A humanoid's forearm joins the elbow's drive to a rubber ball hand and swings 130° either way. From the centre of the drive's output face, z = 0, the output offers a 35 mm pilot rim, four M4 threads on 20 mm at 45° and a 3 mm dowel at (0, 10); behind that face the drive and its holder are up to 62 mm across, but on the side away from the hand at mid-swing the holder has a foot 46 mm wide that reaches 53.5 mm from the axis. The ball, 39 mm in diameter, is centred at (0, -176, -18) and has a 16.2 mm square socket 22 mm deep, which opens toward the elbow and is glued onto the arm. The hand carries 1 kg, and at the drive's 28 N m peak it can push with 159 N; 600 are needed a year, for indoor use.

The ball lies 18 mm behind the face that the arm bolts to, so the arm has to step back past the drive. A disc 7 mm thick sits on the output. At 44 mm from the axis, outside the 31 mm radius of the drive's holder, it runs into a deep bar that reaches back to z = -28. At 130° the bar's root corner is still 1.5°, or 1.2 mm, short of the holder's foot.

The bar tapers from 30 mm wide to a 16 mm square peg, which fits the ball's socket with 0.1 mm on each side. Its edges are bevelled, and the bevels run on through the peg: from 3.5 mm where it begins to 9.2 mm down the sides at the tip on the upper edges, and to 4.6 mm on the lower ones. The upper two meet in a ridge 5 mm before the tip, where the upper flat ends. Only the flats between the bevels fit closely, so the glue must fill the socket's corners and the room above the ridge.

The weakest place is where the disc alone meets the bar, 30 mm wide and 8.5 mm thick with its rim. A push of 159 N at 132 mm gives 21 N m and about 16 MPa there. With the elbow bent square, the shoulder's yaw drive, which has the same peak, can push the hand as hard along the elbow's axis; that bends the 8.5 mm the thin way, to about 58 MPa. 6061-T6 yields at about 275 MPa, so it is ample and the bar can stay solid.

The screw heads sink 4 mm, flush or below. A 4.5 mm hole crosses the bar's root. Everything is milled, with that hole drilled from the side.

The part in OpenSCAD (millimetres):

```openscad
// Forearm. A disc on the elbow drive, and a bevelled bar that reaches back beside the drive and tapers to the peg for the ball.

$fn = 192;
eps = 0.01;

CLEAR = 4.5; // M4
SINK = 8;
LEAD = 0.5; // lead-in chamfer
PILOT = 1.5; // depth of the recess that centres a link on its drive

SMALL_D = 58;
SMALL_OUT = [20, 4, 4]; // circle, count and thread of the output screws
SMALL_DOWEL = 3;
SMALL_BEARING = 30;
COLLAR = 5; // the clamp ring on the output is this much larger than the carrier
FOOT_T = 7;
FOREARM = 176;
FOREARM_Z = -18;
FOREARM_ROOT = 44;
FOREARM_W = 30;
WRIST = 16;
WRIST_BEVEL = 3.5;
FOREARM_REACH = -28;
FOREARM_HOLE = 4.5; // across the root of the bar
FOREARM_HOLE_Y = -52;
BALL_D = 39;
BALL_SOCKET = 22;

peg = BALL_D / 2 - FOREARM + 1;
end = BALL_D / 2 - BALL_SOCKET - FOREARM;
root = -FOREARM_ROOT;
half = FOREARM_W / 2;
tip = WRIST / 2;
top = FOREARM_Z + tip;
bottom = FOREARM_Z - tip;

// What lies beyond the plane through three points, toward +z or -z.
module facet(a, b, c, side) {
    n = cross(b - a, c - a);
    normal = n * sign(n.z * side);
    size = 400;
    translate(a)
        rotate([0, acos(normal.z / norm(normal)), atan2(normal.y, normal.x)])
            translate([-size / 2, -size / 2, 0])
                cube(size);
}

module bar_plan() {
    polygon([[-half, root], [-tip, peg], [tip, peg], [half, root]]);
    hull() {
        translate([-tip, peg]) square([2 * tip, eps]);
        for (s = [-1, 1])
            translate([s * (tip - 3), end + 3]) circle(3);
    }
}

// Seen from the side: x runs along +y, away from the hand, and y along +z.
module bar_side() {
    polygon([
        [root + 1, FOOT_T], [root, FOOT_T], [peg, top], [end - 1, top],
        [end - 1, bottom], [peg, bottom], [root, FOREARM_REACH], [root + 1, FOREARM_REACH]
    ]);
}

module bar() {
    difference() {
        intersection() {
            translate([0, 0, FOREARM_REACH - 1])
                linear_extrude(FOOT_T - FOREARM_REACH + 2) bar_plan();
            rotate([90, 0, 90])
                linear_extrude(80, center = true) bar_side();
        }
        for (s = [1, -1]) {
            facet([s * half, root, FOOT_T],
                  [s * tip, peg, top - WRIST_BEVEL],
                  [s * (tip - WRIST_BEVEL), peg, top], 1);
            facet([s * (half - 2 * WRIST_BEVEL), root, FOREARM_REACH],
                  [s * tip, peg, bottom + WRIST_BEVEL],
                  [s * (tip - WRIST_BEVEL), peg, bottom], -1);
        }
    }
}

module foot() {
    translate([0, 0, -PILOT])
        linear_extrude(FOOT_T + PILOT)
            hull() {
                circle(d = SMALL_D);
                // reaches into the bar by eps
                polygon([[-half, root - eps], [half, root - eps], [0, 0]]);
            }
}

// The pilot, dowel hole and screw holes by which a link sits on the output of the drive.
module output_seat() {
    pilot_r = (SMALL_BEARING + COLLAR) / 2;
    translate([0, 0, -PILOT - eps]) {
        cylinder(r = pilot_r, h = PILOT + eps);
        cylinder(r1 = pilot_r + LEAD + eps, r2 = pilot_r - 0.2, h = LEAD + 0.2 + eps);
    }
    translate([0, SMALL_OUT[0] / 2, -eps])
        cylinder(d = SMALL_DOWEL, h = FOOT_T + 2 * eps);
    for (k = [0 : SMALL_OUT[1] - 1])
        rotate(45 + 360 * k / SMALL_OUT[1])
            translate([SMALL_OUT[0] / 2, 0, 0]) {
                translate([0, 0, FOOT_T - SMALL_OUT[2]])
                    cylinder(d = SINK, h = SMALL_OUT[2] + eps);
                translate([0, 0, -eps])
                    cylinder(d = CLEAR, h = FOOT_T + 2 * eps);
            }
}

difference() {
    union() {
        bar();
        foot();
    }
    translate([0, FOREARM_HOLE_Y, FOREARM_Z])
        rotate([0, 90, 0])
            cylinder(d = FOREARM_HOLE, h = FOREARM_W, center = true);
    output_seat();
}
```
